A spinning disc breaks crop spray into droplets at up to 10,000 rpm. We need the piece that joins this plastic disc to its motor shaft. Heights are from the disc's seating face.

- Shaft: 8 mm, ending level with the seat, with two flats 7 mm apart. They are 3.2 mm long and centred 2.6 mm up. The shaft is hollow, with a 5 mm bore; a fixed 4 mm tube inside it feeds the disc and ends 0.5 mm below the seat.
- Disc: two holes for M2.5 screws from below, 20 mm apart. A ring of teeth, 1.2 mm high, leaves a 31 mm circle for centring.
- Fixed screw heads hang 6.5 mm above the seat, between 8.7 and 13.3 mm from the axis.
- Peak torque 0.08 N m.
- The disc must come off for cleaning, and nothing may slide off the shaft.
- Wet with crop chemicals; 2,000 needed yearly.

At 10,000 rpm balance comes first, so this is a plain turned ring with its features in opposite pairs. Aluminium 6061-T6 holds the small threads, and anodising guards it from the spray.

The outside is 30.9 mm, which centres the disc's teeth with 0.05 mm to spare all round. The height is 6 mm, so the top runs 0.5 mm under the fixed screw heads. The bore is reamed to 8.02 mm, with a chamfer at the top where the shaft enters.

Two M3 threads run in from opposite sides, 2.6 mm above the seat, for set screws that press on the flats. The flats stop 1 mm short of the shaft's end, so even a slightly loose screw meets a full-diameter land before the hub can drop. One full turn, 0.5 mm, would lift it clear of that land, so the set screws and the disc's screws all get removable thread locker, fresh each time they are undone. The hollow shaft's wall is only 1 mm thick under the flats, so the set screws are tightened to just 0.1 N m. That presses each with about 170 N, and 76 N carries the peak torque by friction alone.

Two M2.5 threads, a quarter turn from the set screws, take the disc.

The part in FreeCAD (millimetres):

```python
"""Disc hub. Two set screws hold it on the shaft's flats; the disc hangs under it. z points up, and the disc's seat is at z = -187."""

import FreeCAD as App
import Part
from FreeCAD import Vector

SPINNER_SHAFT = 8
DISC_HUB_D, DISC_HUB_H, DISC_SET_Z, DISC_SCREW_Y = 30.9, 6, -184.4, 10
DISC_FOOT = -192
DISC_T = 2
VANE_H = 3
LEAD_IN = 0.5
UP, DOWN = Vector(0, 0, 1), Vector(0, 0, -1)
EAST = Vector(1, 0, 0)


def lead_in(at, along, d):
    """Chamfers the mouth of a bore."""
    return Part.makeCone(d / 2 + LEAD_IN, d / 2 - LEAD_IN, 2 * LEAD_IN, at, along)


def tapped(at, along, size, depth):
    """A tapped hole, with its thread so deep."""
    # starts 1 mm outside the face
    return Part.makeCylinder(size / 2, depth + 1, at - along, along)


DISC_TOP = DISC_FOOT + DISC_T
RING_SEAT = DISC_TOP + VANE_H
DISC_HUB_TOP, DISC_HUB_BORE = RING_SEAT + DISC_HUB_H, SPINNER_SHAFT + 0.02
DISC_SCREWS, DISC_SET_WAYS = [(0, DISC_SCREW_Y), (0, -DISC_SCREW_Y)], (EAST, EAST * -1)
DISC_HUB_HOLES = [*(tapped(Vector(x, y, RING_SEAT), UP, 2.5, DISC_HUB_H + 1) for x, y in DISC_SCREWS),
                  *(tapped(out * (DISC_HUB_D / 2) + UP * DISC_SET_Z, out * -1, 3, DISC_HUB_D / 2 - 3) for out in DISC_SET_WAYS)]

part = Part.makeCylinder(DISC_HUB_D / 2, DISC_HUB_H, Vector(0, 0, RING_SEAT))
part = part.makeChamfer(0.3, [e for e in part.Edges if isinstance(e.Curve, Part.Circle)])
part = part.cut(Part.makeCylinder(DISC_HUB_BORE / 2, DISC_HUB_H, Vector(0, 0, RING_SEAT)))
part = part.cut(lead_in(Vector(0, 0, DISC_HUB_TOP), DOWN, DISC_HUB_BORE))
for h in DISC_HUB_HOLES:
    part = part.cut(h)

result = part
Part.show(result)
```
